Each lift motor of this drone sits in a pod at the end of a boom. Inside the pod, something must carry the motor back to the boom's carbon tube; the 1 mm outer shell only helps. Four per aircraft, 240 a year.

From the boom's middle, y toward the pod; z up from the wing's chord line, which lies above the boom:
- Tube: 22 mm outside, axis at z -28, ending at y 455. You may use its last 45 mm. A keel butts against you at y 410, with 4 mm wide keys 15.5 mm above and below the tube's axis.
- Motor plate: 76 mm across, underside at z 48, centred at y 655; four M3 screws at 45 degrees on a 31 mm radius.
- Speed controller: 52 long, 24 high, 11 thick, on edge under the plate and centred at z 34; ears 58 mm apart. Air from the motor must pass it to a vent below.
- Leads: beside the tube, at x ±16.

Peak lift is 92 N, with 2.7 N m. The shell's inside is about 40 mm high at the tube's end.

The tube ends 200 mm short of the motor, so this is a cantilever with 92 x 0.2 = 18.4 N m at its root. I make it an I-beam: a 3 mm web, with 1.2 mm flanges up to 24 mm wide that lie along the shell. With the flanges 38 mm apart, 18,400 / 38 / 28.8 gives 17 MPa, without counting the shell. The motor's 2.7 N m bends the beam sideways, which I leave to the flanges alone: 2,700 / (2 x 1.2 x 24² / 6) adds 12 MPa at their edges. PA12 breaks at about 48 MPa, so it carries the 29 MPa.

The tube is bonded in a 45 mm socket between two formers; key slots stop the core from turning against the keel. Round windows lighten the web, and notches let the leads pass.

Under the motor plate the beam becomes a 6 mm ring, open in the middle for air. Lock nuts slide into pockets from inside, so the screws don't rely on threads in plastic. The controller's ears drop into two slotted lugs, which stand it on edge in the air stream.

Pockets, ring and curved flanges in one piece call for powder printing.

The part in build123d (millimetres):

```python
"""Pod core. Carries the motor plate to the boom's tube: a socket, a flanged keel, formers and a ring"""

import functools
import math
from bisect import bisect
from itertools import accumulate
from build123d import *

GLUE = 0.1
DRAFT = math.tan(math.radians(3))  # of formed halves, at their parting
LINER = 1.2
SPAR_TUBE = (22, 20)
ROTOR_Y = 655
BOOM = [(0, -13, 0, -60, 24), (150, -13, 150, -60, 24), (280, -11, 280, -56, 24), (400, -6, 402, -49, 23), (485, 2, 492, -39, 23), (540, 13, 556, -26, 25),
        (573, 27, 612, -11, 30), (593, 42, 665, 8, 37), (605, 56, 693, 30, 41), (611, 66, 699, 54, 42), (615, 76, 696, 76, 41)]
BOOM_WALL = 1.0
SPINE_Z, SPINE_END = -28, 455
BOOM_WAY_X = 17
KEEL_KEY = 4
POD_SOCKET = 45
POD_WINDOWS = [(482, -19, 22), (516, -14, 22), (550, -5, 24), (584, 8, 26)]  # y, z and diameter, in the keel of a pod's core
POD_DECK_Z = 48
PLATE_SCREW_R = 31
KEEL_FLANGE = 12
LIFT_ESC_Z, NUT_DEPTH = 34, 5  # in a pod: its controller, and the nuts under its motor plate
ESC, ESC_EARS, EAR_T = (52, 24, 11), 58, 3.5


def block(x0, x1, y0, y1, z0, z1):
    return Solid.make_box(x1 - x0, y1 - y0, z1 - z0, Plane((x0, y0, z0)))


def rod(a, b, d, d2=None):
    """A cylinder or cone from a to b."""
    way = Vector(b) - Vector(a)
    plane = Plane(a, z_dir=way)
    return Solid.make_cone(d / 2, d2 / 2, way.length, plane) if d2 else Solid.make_cylinder(d / 2, way.length, plane)


def along_span(x0, x1, at, d):
    return rod((x0, *at), (x1, *at), d)


def between(x0=-2000, x1=2000, y0=-2000, y1=2000, z0=-600, z1=600):
    return block(x0, x1, y0, y1, z0, z1)


def eased(rows, count, sizes):
    """More rows, on curves that pass through the given ones and never overshoot them."""
    steps = [max(abs(v - u) for u, v in zip(a[:sizes], b[:sizes])) ** 0.6 for a, b in zip(rows, rows[1:])]
    rates = [[(v - u) / h for u, v in zip(a, b)] for a, b, h in zip(rows, rows[1:], steps)]
    slopes = [rates[0], *([2 * p * q / (p + q) if p * q > 0 else 0 for p, q in zip(a, b)] for a, b in zip(rates, rates[1:])), rates[-1]]
    out = []
    for i in range(count):
        s, k = i * sum(steps) / (count - 1), 0
        while k < len(steps) - 1 and s > steps[k]:
            s, k = s - steps[k], k + 1
        t, h = s / steps[k], steps[k]
        out.append(tuple((1 + 2 * t) * (1 - t) ** 2 * a + t * (1 - t) ** 2 * h * p + t * t * (3 - 2 * t) * b + t * t * (t - 1) * h * q
                         for a, b, p, q in zip(rows[k], rows[k + 1], slopes[k], slopes[k + 1])))
    return out


def quarter(fullness, count=7):
    """Evenly spaced points on a quarter of a superellipse, from its crown to its side."""
    fine = [(math.sin(k * math.pi / 400) ** (2 / fullness), math.cos(k * math.pi / 400) ** (2 / fullness)) for k in range(200)] + [(1, 0)]
    run = [0, *accumulate(math.dist(a, b) for a, b in zip(fine, fine[1:]))]
    spots = [(bisect(run, s := run[-1] * j / count) - 1, s) for j in range(1, count)]
    return [fine[0], *(tuple(u + (v - u) * (s - run[i]) / (run[i + 1] - run[i]) for u, v in zip(fine[i], fine[i + 1])) for i, s in spots), fine[-1]]


def half_section(back, belly, half, widest, above, below, draft):
    """Points from the back round the left side to the belly."""
    up = (back - belly).normalized()
    return [widest + Vector(half * u, 0, 0) + (end - widest - up * (way * draft * half * u)) * v
            for end, way, points in ((back, 1, quarter(above)), (belly, -1, quarter(below)[-2::-1])) for u, v in points]


def inward(grid, wall):
    """The sections of the surface that lies one wall further in."""
    out = []
    for i, row in enumerate(grid):
        before, after = grid[max(i - 1, 0)], grid[min(i + 1, len(grid) - 1)]
        square = Vector(1, 0, 0).cross(row[0] - row[-1]).normalized()
        rounds = [Vector(1, 0, 0), *(b - a for a, b in zip(row, row[2:])), Vector(-1, 0, 0)]
        normals = [t.cross(b - a).normalized() for t, a, b in zip(rounds, before, after)]
        flat = [n - square * n.dot(square) for n in normals]
        out.append([p - n * (wall / n.dot(n)) for p, n in zip(row, flat)])
    return out


def lofted(grid, draft=0, skirt=None):
    """A body through half sections: whole, or its left half, which runs on past the parting by skirt."""
    wires = []
    for row in grid:
        up = (row[0] - row[-1]).normalized()
        ways = [(Vector(1, 0, 0) - up * draft) * (row[1] - row[0]).length, (Vector(-1, 0, 0) - up * draft) * (row[-1] - row[-2]).length]
        edges = [Edge.make_spline(row, ways, parameters=list(range(len(row))), scale=False)]
        if skirt is None:
            edges.append(Edge.make_spline([Vector(-p.X, p.Y, p.Z) for p in row[::-1]], [Vector(w.X, -w.Y, -w.Z) for w in ways[::-1]], parameters=list(range(len(row))), scale=False))
        else:
            corners = [row[-1], *([row[-1] + ways[1].normalized() * skirt, row[0] - ways[0].normalized() * skirt] if skirt else []), row[0]]
            edges += [Edge.make_line(a, b) for a, b in zip(corners, corners[1:])]
        wires.append(Wire(edges))
    return Solid.make_loft(wires)


@functools.cache
def boom(wall=0, skirt=0):
    """The left half of a boom, whose sections fan from upright to level in the pods."""
    rows = eased(BOOM, 22, 5)
    ends = [(Vector(0, way * y1, z1), Vector(0, way * y0, z0), half) for way, part in ((-1, rows[:0:-1]), (1, rows)) for y1, z1, y0, z0, half in part]
    grid = [half_section(back, belly, half, (back + belly) / 2, 2.05, 2.05, DRAFT) for back, belly, half in ends]
    return lofted(inward(grid, wall) if wall else grid, DRAFT, skirt)


def in_boom(region):
    """What of a region, which is the same on both sides, fits inside the boom's shell."""
    half = boom(BOOM_WALL + GLUE) & region
    return half + half.mirror(Plane.YZ)


def boom_ways(y0, y1, z):
    """Notches for the cables beside the boom's tube."""
    return [block(*sorted((way * (BOOM_WAY_X - 4), way * 40)), y0, y1, z - 5, z + 5) for way in (1, -1)]


def keel_keys(more):
    """Above and below the boom's tube, where the keel meets the pod's core."""
    y, half = SPINE_END - POD_SOCKET, KEEL_KEY / 2 + more
    return [block(-half, half, y - 1, y + KEEL_KEY + more, z - half + 0.5, z + half - 0.5) for z in (SPINE_Z - 15.5, SPINE_Z + 15.5)]


LIFT_ESC_AT = Plane((-ESC[2] / 2, ROTOR_Y, LIFT_ESC_Z), x_dir=(0, 1, 0), z_dir=(1, 0, 0)).location
PLATE_NUTS = list(PolarLocations(PLATE_SCREW_R, 4, 45))

socket, ring, deck = SPINE_END - POD_SOCKET, POD_DECK_Z - 6, Pos(0, ROTOR_Y, POD_DECK_Z)
room = in_boom(between(y0=ROTOR_Y - 45, z0=LIFT_ESC_Z - 10, z1=POD_DECK_Z))
with BuildPart() as core:
    keel = (boom(BOOM_WALL + GLUE) & between(x1=KEEL_FLANGE, y0=socket, y1=ROTOR_Y - 33, z1=ring + 1)) - (boom(BOOM_WALL + GLUE + LINER, 1) & between(1.5, 60, socket - 5))
    add([keel, keel.mirror(Plane.YZ)])
    add(in_boom(between(y0=ROTOR_Y - 70, z0=ring, z1=POD_DECK_Z)))
    add([in_boom(between(y0=y, y1=y + t, z1=ring + 1)) for y, t in ((socket, 3.5), (SPINE_END, 3.5), (ROTOR_Y - 52, 2))])
    add(rod((0, socket + 1, SPINE_Z), (0, SPINE_END + 1, SPINE_Z), SPAR_TUBE[0] + 3.4))
    add(rod((0, socket - 1, SPINE_Z), (0, SPINE_END, SPINE_Z), SPAR_TUBE[0] + 2 * GLUE), mode=Mode.SUBTRACT)
    add(boom_ways(socket - 1, SPINE_END + 4, SPINE_Z + 2) + keel_keys(GLUE), mode=Mode.SUBTRACT)
    add([along_span(-2, 2, (y, z), d) for y, z, d in POD_WINDOWS], mode=Mode.SUBTRACT)
    add([rod((x, ROTOR_Y - 53, 17), (x, ROTOR_Y - 49, 17), 20) for x in (-14, 14)], mode=Mode.SUBTRACT)
    with Locations(deck):
        Cylinder(PLATE_SCREW_R + 2, 14, mode=Mode.SUBTRACT)
    for way in (1, -1):  # the controller's ears slide down into two lugs; it stands in the air that the rotor drives through motor and vent
        add(room & LIFT_ESC_AT * block(*sorted((way * (ESC[0] / 2 + 0.5), way * (ESC_EARS / 2 + 7))), -7, 30, -1.8, EAR_T + 1.8))
    add(LIFT_ESC_AT * block(-ESC_EARS / 2 - 3.8, ESC_EARS / 2 + 3.8, -4.5, 40, -GLUE, EAR_T + GLUE), mode=Mode.SUBTRACT)
    for at in PLATE_NUTS:  # each lock nut slides into its boss from the middle
        add(room & deck * at * block(-4.5, 8, -5, 5, -NUT_DEPTH - 5.4, 1))
        add([deck * at * block(-5, 3.3, -2.85, 2.85, -NUT_DEPTH - 4.2, -NUT_DEPTH), deck * at * rod((0, 0, -12), (0, 0, 1), 3.4)], mode=Mode.SUBTRACT)

result = core.part
```
